Design the fixed hub of a drone's direct-drive rotor motor. It carries the bearings and the windings. Datum: the top face of the 88 mm motor housing, on the shaft axis.

- Housing: a 34.05 mm recess, 1.5 mm deep, with a 24 mm hole in its floor; four 4.5 mm holes at 20.5 mm radius, at 45°; three 5.5 mm lead holes at Y = -30.5, X = -12, 0 and 12.
- Two 6001 bearings (12 x 28 x 8 mm) with an 11 mm spacer between their outer rings. The lower one rests on the recess floor.
- Stator core: 50 mm bore, 20 mm high, from 7.5 to 27.5 mm up. Its coils start at 29 mm radius and hang 3 mm below it.
- Rotor: its magnet ring starts 7 mm up, its middle boss 28.5 mm up. A 16 mm nose runs down from the boss to the upper bearing's inner ring.

It lifts 115 N and holds 4.3 N·m. Cooling air must pass, and rain must run off. We make 1,600 a year.

Both bearings must share one axis, so I turn the part from 6061-T6 with both seats in a single 28 mm bore. A 24 mm lip at the top stops the upper bearing and takes the 115 N lift. The housing closes the stack from below.

A 34 mm spigot centres the base in the recess. The 88 mm flange is 2 mm thick, which leaves a 5 mm slot under the magnet ring for air and water. A 54 mm shoulder sets the stator's height and stays inside its coils. The stator is bonded on a 49.96 mm seat, where 4.3 N·m is only about 0.1 MPa of shear.

Four 16 mm passages run down the hub and break out of its side. They lead air under the windings and let water out, and leave 2.5 mm round the bearing bore. Between them sit four M4 threads, 10 mm deep, each holding about 52 N against the torque. Three 5.5 mm holes pass the leads.

The part in CadQuery (millimetres):

```python
"""Motor base."""

import math
import cadquery as cq

PITCH = {3: 0.5, 4: 0.7, 5: 0.8}  # ISO metric coarse threads
LEAD_IN = 0.5


def sin(angle):
    return math.sin(math.radians(angle))


def cos(angle):
    return math.cos(math.radians(angle))


def polar(radius, *angles):
    return [(radius * cos(a), radius * sin(a)) for a in angles]


POD_D = 88
PHASES = [(-12, 30.5), (0, 30.5), (12, 30.5)]
PHASE_HOLE = 5.5
PHASE_WAYS = [(x, -y) for x, y in PHASES]  # the lead holes, over those of the housing at Y = -30.5
BASE_T = 2
PILOT_D = 34
PILOT_H = 1.5
MOTOR_SCREWS, MOTOR_SCREW_DEPTH = polar(20.5, 45, 135, 225, 315), 10
BASE_VENTS, BASE_VENT_D = polar(24.5, 0, 90, 180, 270), 16  # they break out of the hub under the stator, so that air passes and water runs off
BEARING_D = 28
BEARING_W = 8
BEARING_LIP = 2
BEARING_LIP_D = 24
SPACER_L = 11
UPPER_BEARING_Z = -PILOT_H + BEARING_W + SPACER_L
NOSE_Z = UPPER_BEARING_Z + BEARING_W
HUB_TOP = NOSE_Z + BEARING_LIP
STATOR_BORE = 50
STATOR_H = 20
STATOR_SHOULDER = 54
STATOR_SEAT, STATOR_Z = STATOR_BORE - 0.04, HUB_TOP - STATOR_H


def tapped(part, points, d, depth):
    """Blind threads that go up from Z = 0; the tap drill runs three pitches further."""
    return (
        part.copyWorkplane(cq.Workplane("XY"))
        .pushPoints(points).circle(d / 2).cutBlind(depth)
        .pushPoints(points).circle((d - PITCH[d]) / 2).cutBlind(depth + 3 * PITCH[d])
    )


base = (
    cq.Workplane("XY")
    .circle(POD_D / 2).extrude(BASE_T)
    .faces("<Z").edges().chamfer(LEAD_IN)
    .faces(">Z").workplane().circle(STATOR_SHOULDER / 2).extrude(STATOR_Z - BASE_T)
    .faces(">Z").workplane().circle(STATOR_SEAT / 2).extrude(HUB_TOP - STATOR_Z)
    .faces(">Z").edges().chamfer(LEAD_IN)
    .faces("<Z").workplane().circle(PILOT_D / 2).extrude(PILOT_H)
    .faces("<Z").workplane().hole(BEARING_LIP_D)
    .faces("<Z").workplane().hole(BEARING_D, NOSE_Z + PILOT_H)
    .faces("<Z").edges().chamfer(LEAD_IN)
)
base = tapped(base, MOTOR_SCREWS, 4, MOTOR_SCREW_DEPTH)
base = (
    base.copyWorkplane(cq.Workplane("XY", origin=(0, 0, HUB_TOP)))
    .pushPoints(BASE_VENTS).hole(BASE_VENT_D, HUB_TOP - BASE_T)
    .pushPoints(PHASE_WAYS).hole(PHASE_HOLE)
)

result = base
```
